Three 4 mm balls rolling in a fixed 7.9 mm cam shaft have to turn the piston of an air clamp, and this part holds them to it. Taking the piston's underside as z = 0, the balls sit at z = 5, 4.2 mm from the axis, at 0, 120 and 240 degrees, inside a ring of 11.8 mm bore that stands from z = 2 to 8 and seats each ball in a 4.2 mm flute, 6.2 mm from the axis at its deepest; the piston gives a recess 23 mm across and 2 mm deep, three M2 threads on a 17.4 mm circle at 60, 180 and 300 degrees, and a 2.5 mm dowel 9.1 mm out at 90 degrees. Each ball pushes sideways with up to 350 N, the underside lands on an 18 mm aluminium boss whenever the piston comes fully down, play at the balls shows at the arm, and the yearly need is 3,000.

The balls rub in their holes and any wear becomes play at the arm, so the part is 42CrMo4, turned, drilled, hardened and ground.

A 2 mm plate fills the recess flush with the piston, and its 22.96 mm rim centres it. The neck rises 6 mm inside the ring, 11.5 mm outside and 8.2 mm inside, clear of both ring and shaft. Its radial ball holes are ground to 4.01 mm, with about 1 mm of metal above each and 3 mm below.

Countersunk screws keep the landing face clear. They stand between the balls. They should not carry the torque, so a 2.52 mm notch takes the dowel: three balls at 350 N and 4.2 mm make 4.4 N m, or 484 N at the dowel. The notch is open to the rim, so it clocks the plate and leaves the centring to the recess.

CAD program (build123d, mm):

```python
"""Ball retainer. Plate under the piston, whose neck holds the balls in radial holes."""

import math
from build123d import *

EDGE = 0.3
BALL, BALLS, BALL_RADIUS, BALL_Z = 4, 3, 4.2, 5  # centres from the axis and above the piston's underside
PLATE, PLATE_H, NECK, NECK_H, BALL_HOLE = 23, 2, 11.5, 6, BALL + 0.01  # the ball holes are ground, as their play shows at the arm
PLATE_GROUND, NECK_BORE = PLATE - 0.04, 8.2  # the rim centres the retainer, and the neck clears the shaft
PLATE_SCREWS = 3
PLATE_PCD = 17.4
PLATE_SCREW_START = 180 / BALLS  # between the balls, so that solid metal backs each seat
PLATE_HOLE = 2.3
PLATE_CSK = 4.8
DOWEL = 2.5
DOWEL_Y = 9.1
NOTCH = DOWEL + 0.02
NOTCH_Y = DOWEL_Y - EDGE


def polar(radius, degrees):
    return radius * math.cos(math.radians(degrees)), radius * math.sin(math.radians(degrees))


def on_circle(pcd, count, start=0):
    return [polar(pcd / 2, start + 360 * k / count) for k in range(count)]


def section(*points):
    """Half the section of a turned shape, from (radius, z) points."""
    with BuildSketch(Plane.XZ, mode=Mode.PRIVATE) as half:
        with BuildLine():
            Polyline(*points, close=True)
        make_face()
    return half.sketch


def facing(at, way):
    """A place on a face that looks that way."""
    return Plane(origin=at, z_dir=way).location


plate, neck, bore, top = PLATE_GROUND / 2, NECK / 2, NECK_BORE / 2, PLATE_H + NECK_H
with BuildPart() as retainer:
    revolve(section((bore + EDGE, 0), (plate, 0), (plate, PLATE_H - EDGE), (plate - EDGE, PLATE_H), (neck, PLATE_H),
                    (neck, top - EDGE), (neck - EDGE, top), (bore + EDGE, top), (bore, top - EDGE), (bore, EDGE)), Axis.Z)
    with PolarLocations(BALL_RADIUS, BALLS), Locations((0, 0, BALL_Z)):
        Cylinder(BALL_HOLE / 2, BALL_RADIUS, rotation=(0, 90, 0), mode=Mode.SUBTRACT)
    with Locations(*[facing((x, y, 0), (0, 0, -1)) for x, y in on_circle(PLATE_PCD, PLATE_SCREWS, PLATE_SCREW_START)]):
        CounterSinkHole(PLATE_HOLE / 2, PLATE_CSK / 2, PLATE_H, 90)
    # Notch for the dowel, open to the rim so that it only clocks
    with BuildSketch():
        SlotCenterPoint((0, PLATE / 2), (0, NOTCH_Y), NOTCH)
    extrude(amount=PLATE_H, mode=Mode.SUBTRACT)

result = retainer.part
```
